A serving robot must notice when it touches a foot or a chair leg. Round the base of its drum lies a soft foam layer with a ribbon switch in it, and this part is the outer skin over that. One piece covers the front half, an identical one the rear half.

- Foam: outer radius 252.5 mm, from 30 to 66 mm above the floor. It holds the part all along with its adhesive.
- Switch: a ribbon 14 mm wide, its middle 45 mm above the floor, behind the middle 170 degrees of the part.
- A light touch anywhere must pass through to the switch.
- Housing screws with 6.7 mm heads lie behind it, 59 mm up, at 7 and 60 degrees to each side of its middle. They must come out with the part in place.
- Total width at most 520 mm; at least 25 mm above the floor.
- Takes kicks of 300 N, mopping and cleaning agents.
- 200 a year.

The skin must bend locally under a toe, or the switch won't feel it, and it must survive scuffs and wet mops. A 2 mm band of EPDM does both and brings the robot to 509 mm.

A switch of 170 degrees stops 4.8 degrees short of each end of the band, so a touch on the last 21 mm there isn't felt. Those ends lie in line with the drive wheels' axles, so when the robot drives straight, the drum slides past what it meets there and presses it aside by 254.5 x (1 - cos 5°) = 1 mm at most. But a foot that comes in from the side isn't felt there, so with this switch the need for a touch anywhere is missed. So the switch's designer is asked for a ribbon that is live over all 179.6 degrees, 21 mm longer at each end, and the foam's designer for an opening that runs out through both ends of the foam. Mop water can reach the ribbon's ends there, so they must be watertight. The foam still holds the band, with a strip of nearly 14 mm above the switch and one of nearly 8 mm below it, and the band needs no change of shape.

It is cut flat by laser, about 795 mm long, and simply bent round as it is stuck on, so it needs no mould. Each band covers 179.6 degrees, which leaves nearly 2 mm between the two halves.

The band is 38 mm high. Its top is level with the foam's, and its lower edge hangs 2 mm below, at 28 mm, so the foam's edge is covered from the front.

Four 8 mm holes lie over the housing screws. Heads of 6.7 mm pass through them, so the housing comes off without peeling the bumper. Bonded all along, the band has no loose end to catch. Adhesive grips bare EPDM poorly, and mops and scuffs would peel the ends, so the band's inner face is cleaned and coated with a primer for EPDM before it is stuck on.

CAD program (FreeCAD, mm):

```python
"""Bumper. y points up, and y = 0 lies 47 mm above the floor; z points out through the band's middle."""

import math
import FreeCAD as App
import Part
from FreeCAD import Vector

BUMPER_Z, BUMPER_H, BUMPER_R = 47, 38, 254.5
BUMPER_T = 2  # EPDM, cleaned and primed on its inner face for the foam's adhesive
BUMPER_ARC = 179.6
BUMPER_HOLE = 8
TAB_SCREW_Z = 59
TAB_ANGLES = (-7, 7, 60, 120, 173, 187, 240, 300)


def cos(degrees):
    return math.cos(math.radians(degrees))


FRONT_TABS = [angle for angle in TAB_ANGLES if cos(angle) > 0]
BUMPER_INNER = BUMPER_R - BUMPER_T


def band_section(inner, t, height, arc):
    """Where a band about the y axis starts, whose middle looks along z."""
    points = [
        Vector(0, -height / 2, inner),
        Vector(0, height / 2, inner),
        Vector(0, height / 2, inner + t),
        Vector(0, -height / 2, inner + t),
    ]
    section = Part.Face(Part.makePolygon(points + points[:1]))
    return section.rotated(Vector(0, 0, 0), Vector(0, 1, 0), -arc / 2)


inner = BUMPER_INNER
t = BUMPER_T
height = BUMPER_H
z = BUMPER_Z

band = band_section(inner, t, height, BUMPER_ARC).revolve(Vector(0, 0, 0), Vector(0, 1, 0), BUMPER_ARC)
hole = Part.makeCylinder(BUMPER_HOLE / 2, 3 * t, Vector(0, TAB_SCREW_Z - z, inner - t))
for angle in FRONT_TABS:
    band = band.cut(hole.rotated(Vector(0, 0, 0), Vector(0, 1, 0), angle))

result = band
Part.show(result)
```
